Design the piston for a gripper's single-acting 20 mm cylinder, hard anodised, greased for life, at 6 bar and 5 to 60 °C. From the air-end stop, a rubber stop lies 44 mm along, for a stroke of 8 mm plus 1.8 while the rubber gives. A driver block, 11.4 mm across the axis, 6 along it and R2 at its corners, enters from the jaw side at 20 mm, with its inner face 3.6 from the axis, and takes off 169 N. Its window ends at 16.5 mm, and the seal, a 20 x 14 x 2.8 lip ring, must never reach it. A fixed 3 mm axle crosses the bore toward the jaws at 38.5 mm. Two 5.5 mm springs, 5.7 to either side and 0.8 off the axis away from the jaws, reach from 48 back to 14.5 mm, and a 19.4 x 14.2 x 3 magnet ring must ride along. We build 4,000 a year.

Acetal runs on the anodised bore without separate guide rings. It is turned from bar, not moulded, so that no parting line crosses the seal's seat.

The length follows from the stops: 44 − 8 = 36 mm. At 19.8 mm across it keeps 0.2 mm of clearance, of which warmth and damp may take 0.11. The seal's groove ends 5.8 mm from the nose, so after 9.8 mm of travel it is at 15.6 mm, 0.9 short of the window. A nose 0.8 mm high and 10 across keeps the face off the stop, so air can spread behind it.

The spring pockets are 5.8 mm wide and 21.5 deep. Because they lie 0.8 mm off the axis, 1.5 mm of wall remains above the driver's seat. That seat is 0.08 mm undersize for a press fit. A fork 3.6 mm wide and 9.5 deep in the tail clears the axle over the whole travel. The magnet's groove lies beyond the pockets' ends, where the core is solid.

The model, in build123d:

```python
"""Piston. z runs from the tail to the nose; +x looks at the jaws."""

import math
from build123d import *

STROKE = 8
LEAD_IN = 0.3  # chamfer at the mouths of fits
DRILL_POINT, FLAT = 140, 180
BODY_L = 64
BORE_D = 20
PLUG_L = 7.9
PLUG_SET = 0.1
LAND_D = 19.5  # lands on the air side
CHAMBER_X = BODY_L / 2 - PLUG_SET - PLUG_L
BUFFER_T = 4
PISTON_D, PISTON_L = 19.8, 2 * CHAMBER_X - STROKE - BUFFER_T  # acetal grows 0.11 across when warm and damp
NOSE_D, NOSE_L, FRONT_LAND = 10, 0.8, 1.8
SEAL_ID = 14
SEAL_GROOVE = 3.2
SPRING_Y = 5.7
SPRING_RISE = 0.8  # off the axis away from the jaws, so that the pockets pass over the drive block's seat
POCKET_D, POCKET_DEPTH = 5.8, 21.5
FORK_W, FORK_DEPTH = 3.6, 9.5  # clears the pinion's axle
BLOCK_L = 11.4
BLOCK_W = 6
BLOCK_R = 2
BLOCK_SEAT = 3.6
BLOCK_PRESS = 0.08
MAGNET_AT = 23
TAIL_X = CHAMBER_X - PISTON_L
SEAL_AT = PISTON_L - NOSE_L - FRONT_LAND - SEAL_GROOVE
CARRIER_X = STROKE / 2


def tan(degrees):
    return math.tan(math.radians(degrees))


def point_length(d, point=DRILL_POINT):
    """The length of a drill's point."""
    return d / 2 / tan(point / 2)


def drilled(*steps, point=DRILL_POINT):
    """A stepped hole that runs from z = 0 down: (diameter, depth) for each step."""
    outline, top = [(0, 0)], 0
    for d, depth in steps:
        outline += [(d / 2, -top), (d / 2, -depth)]
        top = depth
    with BuildPart(mode=Mode.PRIVATE) as hole:
        with BuildSketch(Plane.XZ):
            Polygon(*outline, (0, -top - point_length(steps[-1][0], point)), align=None)
        revolve(axis=Axis.Z)
    return hole.part


def countersink(d):
    """The lead-in at the mouth of a hole that runs from z = 0 down."""
    return Solid.make_cone(d / 2, d / 2 + LEAD_IN, LEAD_IN, Plane.XY.offset(-LEAD_IN))


def piston_outline():
    """Half section of the piston, as radius and length from the tail."""
    r, land, c, face = PISTON_D / 2, LAND_D / 2, LEAD_IN, PISTON_L - NOSE_L
    groove = lambda at, beyond: [(r, at), (SEAL_ID / 2, at), (SEAL_ID / 2, at + SEAL_GROOVE), (beyond, at + SEAL_GROOVE)]
    return [(r - 2 * c, 0), (r, 2 * c), *groove(MAGNET_AT, r), *groove(SEAL_AT, land),
            (land, face - 2 * c), (land - 2 * c, face), (NOSE_D / 2 + NOSE_L, face), (NOSE_D / 2, PISTON_L)]


with BuildPart() as piston:
    with BuildSketch(Plane.XZ):
        Polygon((0, 0), *piston_outline(), (0, PISTON_L), align=None)
    revolve(axis=Axis.Z)
    with Locations(*[Plane((-SPRING_RISE, side * SPRING_Y, 0), z_dir=(0, 0, -1)) for side in (1, -1)]):
        add([drilled((POCKET_D, POCKET_DEPTH), point=FLAT), countersink(POCKET_D)], mode=Mode.SUBTRACT)
    with BuildSketch(Plane.YZ):  # fork, with its lead-in
        half, c = FORK_W / 2, LEAD_IN
        Polygon((half + c, 0), (half, c), (half, FORK_DEPTH), (-half, FORK_DEPTH), (-half, c), (-half - c, 0), align=None)
    extrude(amount=BORE_D, both=True, mode=Mode.SUBTRACT)
    with BuildSketch(Plane.YZ.offset(BLOCK_SEAT)):  # the drive block's seat
        with Locations((0, CARRIER_X - TAIL_X)):
            RectangleRounded(BLOCK_L - BLOCK_PRESS, BLOCK_W - BLOCK_PRESS, BLOCK_R - BLOCK_PRESS / 2)
    extrude(amount=BORE_D, mode=Mode.SUBTRACT)

result = piston.part
```
